- Two million a year are needed of this sieving wall for a small round basket. It passes liquid and particles under 100 µm.
- Heights are from the basket's foot. The wall stands on a floor cloth whose top is at 1.8 mm.
- It is set on a tapered steel core, 24.03 mm across at 2.9 mm high and 24.19 mm at 11.5 mm. A polypropylene frame is then injected round it.
- The frame leaves windows between those two heights. It has solid plastic below them, and above them up to 14.6 mm.
- Four ribs, 2.9 mm wide and 90° apart, cross the windows.
- Every edge must run at least 0.5 mm into the plastic, and no joint may show in a window.
- Load: at most 13 mm of liquid. Water-based buffers, ethanol spray, gamma rays.

A round wall of even openings is best made from flat cloth, since rolling does not stretch the weave. I use nylon 66 monofilament with 100 µm openings and 60 µm threads, 0.1 mm thick; it melts well above the polypropylene injected round it.

A steel-rule die cuts a band of 77.5 by 10.8 mm. It is rolled hot on a mandrel to 24.1 mm inside, so it seats about halfway up the core's taper. Standing at 1.8 mm, it ends at 12.6 mm and runs about 1 mm into the plastic at both ends.

The ends overlap by 1.5 mm and are welded ultrasonically. Centred in a 2.9 mm rib, the lap has 0.7 mm to spare on each side. The outer end leaves the circle 7° before the overlap, climbs straight on to the inner end and follows its curve from there, so that the two touch over the whole lap. An end that ran on straight would touch only over the first 0.1 mm and stand about 0.26 mm off at the tip, where a weld needs contact. The welding horn must press the two together over the whole 1.5 mm before the sleeve goes on the core.

The model, in build123d:

```python
"""Side mesh. Z = 0 is its lower edge, 1.8 mm above the basket's foot; SILL_Z and LINTEL_Z count from the foot."""

from math import radians, tan
from build123d import *

CORE_DRAFT = 0.5  # degrees a side, of the mould's core
SHRINKAGE = 0.016  # of the polypropylene
BORE_D = 23.8  # inside the cooled frame, at the top of the windows
SILL_Z = 2.9
LINTEL_Z = 11.5
MESH_T = 0.1
SLEEVE_H = 10.8  # it stands on the floor cloth, and runs 1.1 into the plastic below and above the windows
LAP = 1.5  # of the sleeve's ultrasonic seam
ROLL = 353  # degrees; from there the band climbs on to its own start
SILL_BORE_D = BORE_D - 2 * (LINTEL_Z - SILL_Z) * tan(radians(CORE_DRAFT))
SLEEVE_D = round((SILL_BORE_D + BORE_D) / 2 / (1 - SHRINKAGE), 1)  # it seats halfway up the draft of the mould's core
LAP_R = SLEEVE_D / 2 + MESH_T  # where the outer end lies on the inner one

# A band rolled into a sleeve; its outer end climbs on to the inner one and follows it, as the welding horn presses it
with BuildPart() as sleeve:
    with BuildSketch(Plane.XZ) as section:
        with Locations((SLEEVE_D / 2, 0)):
            Rectangle(MESH_T, SLEEVE_H, align=Align.MIN)
    revolve(axis=Axis.Z, revolution_arc=ROLL)
    # The lap, then the straight climb that leads on to it
    revolve(Pos(MESH_T, 0, 0) * section.sketch, axis=Axis.Z, revolution_arc=LAP / LAP_R / radians(1))
    with BuildSketch():
        start = [Vector(r, 0).rotate(Axis.Z, ROLL) for r in (SLEEVE_D / 2, LAP_R)]
        Polygon([(p.X, p.Y) for p in start] + [(LAP_R + MESH_T, 0), (LAP_R, 0)], align=None)
    extrude(amount=SLEEVE_H)

result = sleeve.part
```
